The back of a robot arm's joint housing is open so that its motor electronics can be reached. Design the cover for that opening. It must keep out fine paint mist and come off with hand tools.

The housing's end is a plain round rim, 122 mm outside and 114 mm inside. Three countersunk holes for M3 screws go radially through its 4 mm wall, 5 mm in from the end face, spaced at 120°. Inside, keep to the first 12 mm of depth and leave the middle clear for cable loops. A cloth hood is pulled over the whole end and rubs on it as the arm moves. Allow 12 mm outside the end face.

There is no load beyond a knock or a hand. The arm carries this weight, so keep it light. 400 a year.

The cap is a shallow cup. Its spigot is 113.9 mm across and 8 mm long, which slides into the 114 mm bore with 0.1 mm of play and makes a long, narrow path for mist. A shoulder as wide as the housing seats on the end face.

The screws come from the side, so the spigot's wall holds their threads. At 3.5 mm thick it gives M3 seven turns. Nothing has to reach the middle, which stays open for the cables.

Outside, the cap stands 8 mm proud, and its edge is bevelled by 6 × 5 mm so that the hood has no sharp corner to rub on. The end wall is 2 mm thick to save weight.

It is turned from 6061-T6 and hollowed from the spigot side. The three threads are then tapped and the cap powder coated, with the spigot masked so that it still slides in.

The model, in CadQuery:

```python
"""Large joint cap. The housing's end face lies at z = -119; the spigot points up from it, and the cap's outside looks down."""

import cadquery as cq

RADIUS, BRANCH, CENTRE = 61, 58, 52
ARM_WALL = 4
CAP_H = 8

z, r = -CENTRE - BRANCH - 9, RADIUS - ARM_WALL - 0.05

cap = (
    cq.Workplane("XZ")
    .polyline([
        (0, z - CAP_H),
        (RADIUS - 6, z - CAP_H),
        (RADIUS, z - 3),
        (RADIUS, z),
        (r, z),
        (r, z + 7.5),
        (r - 0.5, z + 8),
        (r - 3.5, z + 8),
        (r - 3.5, z - CAP_H + 2),
        (0, z - CAP_H + 2),
    ])
    .close()
    .revolve(360, (0, 0), (0, 1))
)

cap_screw = cq.Workplane("YZ", origin=(RADIUS - 0.2, 0, z + 5)).circle(3 / 2).extrude(-9)
for angle in (30, 150, 270):
    cap = cap.cut(cap_screw.rotate((0, 0, 0), (0, 0, 1), angle))

result = cap
```
